Two front wheels of a rover are each driven by a gearmotor through roller chain of 6.35 mm pitch, with 3.3 mm rollers and 3.18 mm between the inner plates. This part sits on the motor's shaft and drives an 18-tooth sprocket at equal speed. The shaft is 6 mm in diameter with a flat 2.5 mm from its axis. Measured from the motor's face, a boss ends at 6 mm, the chain's middle runs at 14.8 and a bearing on the shaft's tip begins at 17. Torque is 1.65 N m rated and 4.4 at stall. The chain runs open and dry indoors. Ten are needed a year.

Equal speed means 18 teeth, on a pitch radius of 18.3 mm. The rated pull is then 1.65 / 0.0183 = 90 N.

Only 11 mm of shaft are free between boss and bearing, so the part is 10 mm long and has its teeth at the bearing's end. The teeth are 2.8 mm thick, which leaves play between the chain's plates, and they thin toward the tips to find the chain. The tooth gaps follow ISO 606.

The blank is turned from 7075-T6 and the teeth are milled. Hard anodising resists the wear of an open chain.

A 20 mm boss gives an M4 set screw 7 mm of thread. The screw sits 4 mm from the plain end, clear of the teeth, and presses on the shaft's flat. It is the weak link: with a 2.5 mm tip its lever is 1.25 mm, so rated torque alone asks 1.3 kN of it. It needs a stall test.

The model, in CadQuery:

```python
"""Motor sprocket. Its plain end lies on z = 0, 6.2 mm from the motor's face, and z points to the shaft's tip."""

from math import acos, atan2, cos, radians, sin
import cadquery as cq

LEAD_IN = 0.5
CHAIN_PITCH = 6.35
TEETH, TOOTH_W, SPROCKET_D, SEAT_R = 18, 2.8, 39.8, 1.7
SEAT_ANGLE, FLANK_R = 130, 9  # tooth gap to ISO 606
EASE_H, EASE_W = 3, 0.6  # the teeth thin toward their tips, to find the chain
PITCH_R = CHAIN_PITCH / 2 / sin(radians(180 / TEETH))
SEAT_CENTRE = cq.Vector(PITCH_R, 0, 0)
SEAT_END_ANGLE = radians(180 - SEAT_ANGLE / 2)
SEAT_END = cq.Vector(cos(SEAT_END_ANGLE), sin(SEAT_END_ANGLE), 0)  # from a seat's centre to where its flank begins
FLANK_CENTRE = SEAT_CENTRE + SEAT_END * (SEAT_R + FLANK_R)
BOSS_D = 20
MOTOR_SPROCKET_L, MOTOR_SET_SCREW_AT = 10, 4
SHAFT_D = 6


def turned(*profile):
    """Revolves (diameter, z) points about the z axis."""
    return cq.Workplane("XZ").polyline([(d / 2, z) for d, z in profile]).close().revolve(360, (0, 0), (0, 1))


def tooth_gap():
    """From one tooth's tip down to a roller's seat on the x axis and up again: (distance from the axis, angle, arc radius to it; positive turns right)."""
    root, tip_r, reach = SEAT_CENTRE + SEAT_END * SEAT_R, SPROCKET_D / 2, FLANK_CENTRE.Length
    root_r, root_angle = root.Length, atan2(root.y, root.x)
    tip_angle = atan2(FLANK_CENTRE.y, FLANK_CENTRE.x) - acos((tip_r ** 2 + reach ** 2 - FLANK_R ** 2) / (2 * tip_r * reach))
    return [(tip_r, -tip_angle, -tip_r), (root_r, -root_angle, -FLANK_R), (root_r, root_angle, SEAT_R), (tip_r, tip_angle, -FLANK_R)]


bore = SHAFT_D
length = MOTOR_SPROCKET_L
screw_at = MOTOR_SET_SCREW_AT

gap, c = tooth_gap(), LEAD_IN
outline = [
    ((d * cos(a + radians(k * 360 / TEETH)), d * sin(a + radians(k * 360 / TEETH))), r)
    for k in range(TEETH)
    for d, a, r in gap
]

teeth = cq.Workplane("XY", origin=(0, 0, length - TOOTH_W)).moveTo(*outline[-1][0])
for point, r in outline:
    teeth = teeth.radiusArc(point, r)
sprocket = teeth.close().moveTo(0, 0).circle(bore / 2 + c).extrude(TOOTH_W)

for face, inward in ((length - TOOTH_W, 1), (length, -1)):
    sprocket = sprocket.cut(
        turned((SPROCKET_D - 2 * EASE_H, face), (SPROCKET_D + EASE_H, face + 1.5 * EASE_W * inward), (SPROCKET_D + EASE_H, face))
    )

boss = turned((bore, 0), (BOSS_D, 0), (BOSS_D, length), (bore + 2 * c, length), (bore, length - c))
set_screw_hole = cq.Workplane("YZ", origin=(0, 0, screw_at)).circle(4 / 2).extrude(BOSS_D)

result = sprocket.union(boss).cut(set_screw_hole)
```
